On the side of a robot's lower arm, a heavy-duty connector, an air coupling and a cable conduit need a common support, which must take a 200 N push when the connector is plugged. The arm offers a flat upright face, a 3 mm plate with two M10 threads behind it, 140 mm apart on a level line. From the rear thread, measured forward, the conduit's 30 mm grommet lies at −78 mm, the coupling's M20 thread at +65 mm and the connector's middle at +192 mm, all upright, 44 mm out from the face, and seated 38 mm below the threads; the connector's body is 110 × 44 mm and hangs through its seat, held by four M4 screws on 130 × 32 mm. Sand and damp reach it, and 400 are made a year.

One shelf with an upright leg does the job, so I laser-cut it from 5 mm mild steel, bend it once and zinc it against damp.

Strength doesn't set the thickness. A push of 200 N acts 41.5 mm from the middle of the leg, which makes 8,300 N mm. The connector sits 52 mm ahead of the front screw, so I let a strip of 50 mm at that screw bear it all: over a section of (50 − 11) × 5²/6 = 163 mm³ it gives 51 MPa, where mild steel yields at 235. The M4 threads do: 5 mm of steel gives them more than their own diameter, with no nuts to hold behind the shelf.

The shelf reaches 79 mm from the arm. The connector's window is 112 × 46 mm, 1 mm clear all round. It starts 8.5 mm beyond the bend, whose inside radius is 7.5 mm, which keeps its distortion small, and 12 mm of metal remain at the front edge. The leg rises 54 mm above the shelf, and its two 11 mm holes take the M10 screws.

The model, in FreeCAD:

```python
"""Connector bracket, drawn where it sits on the arm: x forward, z up, -y out from the arm.

The rear M10 thread is at x -110, z 818, and the face that the leg lies on at y -361.
"""

import math
import FreeCAD as App
import Part
from FreeCAD import Vector


def grid(us, vs):
    return [(u, v) for u in us for v in vs]


def folded(line, thickness, start, end):
    """A strip bent along its middle line, with an inside radius of BEND thicknesses."""
    (leg, top), (_, shelf), (front, _) = line
    half = thickness / 2
    inner, outer = BEND * thickness, (BEND + 1) * thickness
    y, z = leg - half - inner, shelf + half + inner  # centre of the bend

    def point(py, pz):
        return Vector(start, py, pz)

    def bend(radius):
        middle = radius * math.sqrt(0.5)
        return Part.Arc(point(y + radius, z), point(y + middle, z - middle), point(y, z - radius)).toShape()

    profile = Part.Wire([
        Part.makeLine(point(leg + half, top), point(leg + half, z)),
        bend(outer),
        Part.makeLine(point(y, shelf - half), point(front, shelf - half)),
        Part.makeLine(point(front, shelf - half), point(front, shelf + half)),
        Part.makeLine(point(front, shelf + half), point(y, shelf + half)),
        bend(inner).reversed(),
        Part.makeLine(point(leg - half, z), point(leg - half, top)),
        Part.makeLine(point(leg - half, top), point(leg + half, top)),
    ])
    return Part.Face(profile).extrude(Vector(end - start, 0, 0))


CLEARANCE = {10: 11}  # ISO 273, medium

BEND = 1.5            # inside radius of bent sheet, in thicknesses
PLATE_SEAT = -358
SHELF_SCREWS = [(-110, 818), (30, 818)]  # M10, x and z
SHELF_TOP, SHELF_Y, SHELF_SPAN = 780, -405, (-215, 205)
SHELF_LINE = [(PLATE_SEAT - 5.5, 834), (PLATE_SEAT - 5.5, SHELF_TOP - 2.5), (-440, SHELF_TOP - 2.5)]
HOOD_X, COUPLING_X, SHELF_GLAND_X = 82, -45, -188
HOOD_SCREWS = grid((HOOD_X - 65, HOOD_X + 65), (SHELF_Y - 16, SHELF_Y + 16))  # M4 threads, right through

HOOD_WINDOW = Part.makeBox(112, 46, 7, Vector(HOOD_X - 56, SHELF_Y - 23, SHELF_TOP - 6))
HOOD_WINDOW = HOOD_WINDOW.makeFillet(4, [e for e in HOOD_WINDOW.Edges if e.BoundBox.ZLength > 1])

SHELF_HOLES = [Part.makeCylinder(CLEARANCE[10] / 2, 11, Vector(x, PLATE_SEAT - 10, z), Vector(0, 1, 0))
               for x, z in SHELF_SCREWS]
for x, y, d in [(COUPLING_X, SHELF_Y, 20.4), (SHELF_GLAND_X, SHELF_Y, 30)] + [(x, y, 4) for x, y in HOOD_SCREWS]:
    SHELF_HOLES.append(Part.makeCylinder(d / 2, 8, Vector(x, y, SHELF_TOP - 6)))

part = folded(SHELF_LINE, 5, *SHELF_SPAN)
part = part.cut(HOOD_WINDOW)
part = part.cut(SHELF_HOLES)

result = part
Part.show(result)
```
